- It rocks a toy robot's shoulder shaft, which lifts both arms, and it carries the left arm's overload clutch.
- Datum: the shaft's axis, x 0 in the gearbox's middle, outward positive. Millimetres.
- Shaft: hexagon steel, 3 across flats, passing right through.
- Gearbox wall: bearing hole 6.2 across, from x 8.5 to 12. On the far side, a bush butts against this part at x 0.
- A rod from a crank of 5 throw has an eye of 3.8 bore, from x 15.1 to 17.9, kept on by a washer and a 1.7 × 5 tapping screw. The rod is 32 between centres; the crank's axis is 7.6 in front of the shaft's and 31.7 below it. The shaft must swing 70 to 80 degrees.
- The clutch dog slides on this part. Its bore is 5.6 across with three keyways, 1.8 wide and 6.9 across, from x 22.6 to 26.4.
- Its spring is 8.6 outside, 7 inside, 14 free, 2.5 N/mm, and must press with 15 N.
- Both arms held: 0.2 N m in all, 32 N at the rod.
- 100,000 a year.

The swing sets the lever. From a 5 mm throw, 8 mm gives 2 × asin(5/8) = 77 degrees; 7 mm would give 91 and 9 mm only 67.

One acetal moulding does four jobs along the shaft. A 6 mm journal reaches to the gearbox's middle, where it butts on the bush, so the two pieces set the shaft's end play. A 2.3 mm web carries the 3.6 mm rod pin. The web's outer face, at x 14.6, is also the spring's seat: 8 mm from the dog, it squeezes the spring by 6 mm to about 15 N. Beyond it, a sleeve with three keys guides the dog and ends at x 25.

The spring limits the keys' height, since it sits over them. Keys that reach 3.35 mm from the axis would fill the dog's keyways to a gap of 0.1 mm, but toward the web their corners would grow to 7.1 mm across, and the spring's bore is 7 mm. At 3.15 mm the corners stay within 6.75 mm, and the keys still stand 0.35 mm into the dog's keyways. One arm's 0.1 N m puts about 11 N on each of the three keys, or 13 MPa over the 2.4 mm of their length that the dog covers, which acetal bears easily.

The hexagon bore grips the shaft over 8.1 mm only; elsewhere the hole is round and clear, so the shaft can be pushed through. At the pin's root, 32 N × 1.9 mm gives about 14 MPa.

The part in CadQuery (millimetres):

```python
"""Shoulder lever. Its z is the brief's x less 12.3, so z = 0 is the web's inner face; its own x points to the robot's back, and y up."""

import math
import cadquery as cq

HEX_SEAT = 2.91
PIN_SCREW_D = 1.7
SHOULDER_Z = 205


def polar(at, radius, angle):
    return (at[0] + radius * math.cos(math.radians(angle)), at[1] + radius * math.sin(math.radians(angle)))


def bearing_of(a, b):
    return math.degrees(math.atan2(b[1] - a[1], b[0] - a[0]))


MODULE = 0.5
SLOW_MODULE = 0.6
Z_WHEEL = 36
Z_PINION = 11
Z_SLOW = 12
Z_ARM = 30
STAGE = MODULE * (Z_WHEEL + Z_PINION) / 2
THIRD_AXIS, SHOULDER_AXIS = (-4.5, 160), (0, SHOULDER_Z)
SECOND_AXIS = polar(THIRD_AXIS, STAGE, 44)
ARM_AXIS = polar(SECOND_AXIS, SLOW_MODULE * (Z_SLOW + Z_ARM) / 2, 156)
SHOULDER_JOURNAL_R = 3
JOURNAL_X = 8.5
THROW, LEVER, WEB_X, CRANK_PIN_R, CRANK_PIN_X = 5, 8, (12.3, 14.6), 1.8, 18.4
_span = math.dist(ARM_AXIS, SHOULDER_AXIS)
_offset = math.sqrt(LEVER**2 - THROW**2)
ROD_L = math.sqrt(_span**2 - _offset**2)
ROD_ANGLE = bearing_of(ARM_AXIS, SHOULDER_AXIS) + math.degrees(math.asin(_offset / _span))
LEVER_PIN = polar(ARM_AXIS, ROD_L - THROW, ROD_ANGLE)
LEVER_ANGLE = bearing_of(SHOULDER_AXIS, LEVER_PIN)
SLEEVE_R, SLEEVE_X, KEY_R, KEY_W = 2.7, 25, 3.15, 1.6  # with their draft, the keys' corners clear the spring's bore of 7
SPRING_D = 8.6


def turned(profile):
    """A body of revolution about z from (radius, height) points, closed to its axis."""
    ring = [(0, profile[0][1]), *profile, (0, profile[-1][1])]
    return cq.Workplane("XZ").polyline(ring).close().revolve(360, (0, 0, 0), (0, 1, 0))


web, tip, seat = WEB_X[1] - WEB_X[0], SLEEVE_X - WEB_X[0], JOURNAL_X - WEB_X[0]
pin_tip = CRANK_PIN_X - WEB_X[0]
pin = polar((0, 0), LEVER, LEVER_ANGLE)

# Web and pin
arm = (
    cq.Workplane("XY")
    .circle(SPRING_D / 2)
    .extrude(web)
    .union(
        cq.Workplane("XY")
        .pushPoints([polar((0, 0), LEVER / 2, LEVER_ANGLE)])
        .slot2D(LEVER + 4.6, 4.6, LEVER_ANGLE)
        .extrude(web)
    )
    .union(turned([(CRANK_PIN_R, web), (CRANK_PIN_R - 0.03, pin_tip)]).translate((*pin, 0)))
)

# The hole of a pin screw, along z
arm = arm.cut(turned([(0.37 * PIN_SCREW_D, 0), (0.41 * PIN_SCREW_D, pin_tip)]).translate((*pin, 0)))

# Journal and sleeve, in one turned shaft
journal_tip = SHOULDER_JOURNAL_R - 0.009 * WEB_X[0]
growth = 0.009 * (tip - web)
shaft = turned(
    [
        (journal_tip - 0.3, -WEB_X[0]),
        (journal_tip, 0.3 - WEB_X[0]),
        (SHOULDER_JOURNAL_R, 0),
        (SLEEVE_R + growth, web),
        (SLEEVE_R, tip),
    ]
)
body = arm.union(shaft)

# The keys on which a clutch dog slides
key = (
    cq.Workplane("XY", origin=((1.5 + KEY_R) / 2, 0, web))
    .rect(KEY_R - 1.5 + 2 * growth, KEY_W + 2 * growth)
    .workplane(offset=tip - web)
    .rect(KEY_R - 1.5, KEY_W)
    .loft(ruled=True)
)
for k in range(3):
    body = body.union(key.rotate((0, 0, 0), (0, 0, 1), 120 * k))

# A hexagon bore along z, with a corner on +x and a lead-in at its open end
corner = 1 / math.cos(math.radians(30))
lead_in = (
    cq.Workplane("XY", origin=(0, 0, seat))
    .polygon(6, (HEX_SEAT + 0.4) * corner)
    .workplane(offset=0.3)
    .polygon(6, HEX_SEAT * corner)
    .loft(ruled=True)
)
hexagon = (
    cq.Workplane("XY", origin=(0, 0, seat + 0.3))
    .polygon(6, HEX_SEAT * corner)
    .extrude(web + 2 - seat - 0.3)
)

result = (
    body.cut(turned([(2.01, -WEB_X[0]), (1.93, seat)]))
    .cut(lead_in)
    .cut(hexagon)
    .cut(turned([(1.79, web + 2), (1.87, tip)]))
)
```
